Under the deck of a robotic mower, the outer edge of a rubber bellows must be clamped watertight by one removable part. About the bellows' axis, the deck is flat from 55.5 mm radius outward and has six blind bosses, with holes 14 mm deep, for 4.2 mm screws on a 138 mm circle, the first at 30° and the rest every 60°. The rubber flange is 1.2 mm thick and ends in a bead from 60.2 to 62.5 mm radius, 2.6 mm high from the deck; both should be squeezed by about 15 %. Neighbouring guards begin 79 mm from the axis, and a moving shield comes within 22 mm of the deck. Only the rubber's pressure loads it, in constant wet, and 20,000 are made each year.

The squeeze shouldn't depend on how hard the screws are driven. The outer band, from 63.4 to 75 mm radius, therefore lies hard on the deck, and the rubber gets its space from recesses: a land 1.0 mm deep for the flange and a groove 2.16 mm deep for the bead. Both come to 83 % of the rubber's free height: 17 % squeeze at the screws allows for the ring's give between them. The groove is wider than the bead, 3.4 against 2.3 mm, because squeezed rubber needs somewhere to go.

The screws pass through the hard band, outside the seal, and end in blind bosses, so no water path runs through their holes into the mower.

Glass-filled PP resists wet, but with six screws the ring is too limp over the 72 mm of arc between them. At 15 % squeeze, rubber with a modulus of 3 N/mm² pushes back with about 3.7 N per mm of arc. The ring, with 6,000 N/mm² and 115 mm⁴, then bows and twists by about 0.15 mm midway between screws. That takes most of the flange's 0.18 mm of squeeze and leaves the bead about 9 %. The ring therefore has twelve screws: over 36 mm of arc it gives by only about 0.06 mm, even at 17 % squeeze. Midway between screws the flange keeps 0.20 - 0.06 = 0.14 mm of squeeze, or 12 %, and the bead 0.44 - 0.06 = 0.38 mm, or 15 %. Six of the screws use the deck's bosses. For the others, six more blind bosses are asked of the deck's designer, with the same holes on the same circle, the first at 0° and the rest every 60°. At 4.5 mm thick, 2.3 mm remains under the groove. Land and groove are open toward the deck, so a plain two-part mould forms them without slides.

The model, in CadQuery:

```python
"""Bellows ring. Screwed hard against the deck; it squeezes the bellows' flange and keeps its bead in a groove.

The z axis is the bellows' axis; the deck's underside lies at z = 100, and the ring below it.
"""

import cadquery as cq

BIG_CLEAR = 4.6
DECK_Z = 100
BELLOWS_T = 1.2
BELLOWS_BEAD, BELLOWS_SQUEEZE = (60.2, 62.5, 2.6), 0.83  # the bead round its flange: inside, outside, height; the squeeze allows for the ring's give
RING_R, RING_T, RING_SCREWS, RING_BOLTS = (56, 75), 4.5, 12, 138

(bore, r), (inside, outside, bead), foot = RING_R, BELLOWS_BEAD, DECK_Z - RING_T
land, groove = DECK_Z - BELLOWS_SQUEEZE * BELLOWS_T, DECK_Z - BELLOWS_SQUEEZE * bead

ring = (
    cq.Workplane("XZ")
    .polyline([
        (bore + 0.1, foot),
        (r - 0.1, foot),
        (r, DECK_Z),
        (outside + 0.9, DECK_Z),
        (outside + 0.8, groove),
        (inside - 0.2, groove),
        (inside - 0.3, land),
        (bore, land),
    ])
    .close()
    .revolve(360, (0, 0, 0), (0, 1, 0))
    .faces("<Z").edges("%CIRCLE").fillet(1)
    .faces(">Z").workplane(origin=(0, 0, DECK_Z))
    .polarArray(RING_BOLTS / 2, 0, 360, RING_SCREWS)
    .hole(BIG_CLEAR)
)

result = ring
```
